A hydraulic cylinder pushes a truck's mast carriage to and fro. Its rod ends in an eye, which must be tied to the carriage's side plate by two like plates, one above the eye and one below.

- Eye: 33 wide, on an upright 25 mm pin; the plates stand 34 apart.
- Side plate: 25 mm structural steel, its face 51.5 from the cylinder's axis and parallel to it. A roller stub's 40 mm hole comes through it, centred 103 past the pin in the direction of the push and 11 above the axis; it is filled with weld and ground flush.
- Force along the axis: 35.3 kN pushing, 22.6 kN pulling, reversed at every rack visit.
- The pin must come out with the mast in place.
- Beyond the axis, the mast's foot plate stands 38 from it; keep clear of that.

The need is 600 plates a year, two per truck.

Each plate takes half the push, 17.7 kN, at a pin that stands 51.5 off the side plate. So it is a short bracket, wide at its root.

I cut it from 19 mm S355 and weld it to the side plate. The root is 170 long: 17.7 kN x 51.5 is 0.91 kN m, and gives 10 MPa there, a low figure that suits a weld with reversing load. The outline tapers to 52 at the tip, with 15 mm corners. The last 36 mm of the upper plate's root crosses the roller stub's weld, so that weld is finished and ground flush before the plates go on. Without this stretch the root would still have only 16 MPa.

In the 25 mm hole the pin presses with 17.7 kN / (25 x 19) = 37 MPa. The tip ends 28 beyond the pin's centre, 10 short of the mast's foot plate.

Both plates are drilled and reamed in line after welding, because weld shrinkage would otherwise tilt the pin, which then could not be drawn out. They are painted with the carriage.

CAD program (build123d, mm):

```python
"""Rod lug, in the truck's coordinates: the cylinder's axis runs along y at x = -362, the pin is at y = 1080, and z = 0 is the plate's underside. The hole is drawn as reamed after welding."""

import math
from build123d import *

T19 = 19.05
CHEEK_X = 413.5
REACH_X = -362
REACH_ROD_Y = 1080
PIN_D = 25
X, Y, Z = Vector(1, 0, 0), Vector(0, 1, 0), Vector(0, 0, 1)


def corners(points, closed):
    """Each point of a line as (place, radius, way in, way out, signed turn)."""
    at = [Vector(p[0], p[1]) for p in points]
    for k, p in enumerate(points):
        before = (at[k] - at[k - 1]).normalized() if closed or k else None
        after = (at[(k + 1) % len(at)] - at[k]).normalized() if closed or k < len(at) - 1 else None
        before, after = after if before is None else before, before if after is None else after
        yield at[k], p[2] if len(p) > 2 else 0, before, after, math.atan2(before.cross(after).Z, before.dot(after))


def rounded(points, closed=True):
    """The lines and arcs through points (u, v) or (u, v, corner radius)."""
    stops = []
    for at, r, before, after, turn in corners(points, closed):
        leg = r * math.tan(abs(turn) / 2)
        stops.append((at - before * leg, at + after * leg, before))
    edges = []
    for k, (start, end, way) in enumerate(stops):
        if (end - start).length > 1e-6:
            edges.append(Edge.make_tangent_arc(start, way, end))
        following = stops[(k + 1) % len(stops)][0]
        if (closed or k < len(stops) - 1) and (following - end).length > 1e-6:
            edges.append(Edge.make_line(end, following))
    return edges


def prism(way, at, length, points):
    """An outline in (y, z), (x, z) or (x, y), drawn out along X, Y or Z."""
    plane = Plane.YZ if way == X else Plane.XZ if way == Y else Plane.XY
    return Solid.extrude(Face(Wire(rounded(points))).moved(Location(way * at) * plane.location), way * length)


def slab(way, at, length, points, mode=Mode.ADD):
    add(prism(way, at, length, points), mode=mode)


def rods(places, way, d, length, mode=Mode.ADD):
    add([Solid.make_cylinder(d / 2, length, Plane(Vector(at), z_dir=way)) for at in places], mode=mode)


def bores(places, way, d, length):
    rods(places, way, d, length, Mode.SUBTRACT)


def bore(at, way, d, length):
    bores([at], way, d, length)


with BuildPart() as p:
    slab(Z, 0, T19, [(-CHEEK_X, REACH_ROD_Y - 50), (REACH_X + 28, REACH_ROD_Y - 26, 15), (REACH_X + 28, REACH_ROD_Y + 26, 15), (-CHEEK_X, REACH_ROD_Y + 120)])
    bore((REACH_X, REACH_ROD_Y, 0), Z, PIN_D, T19)

result = p.part
```
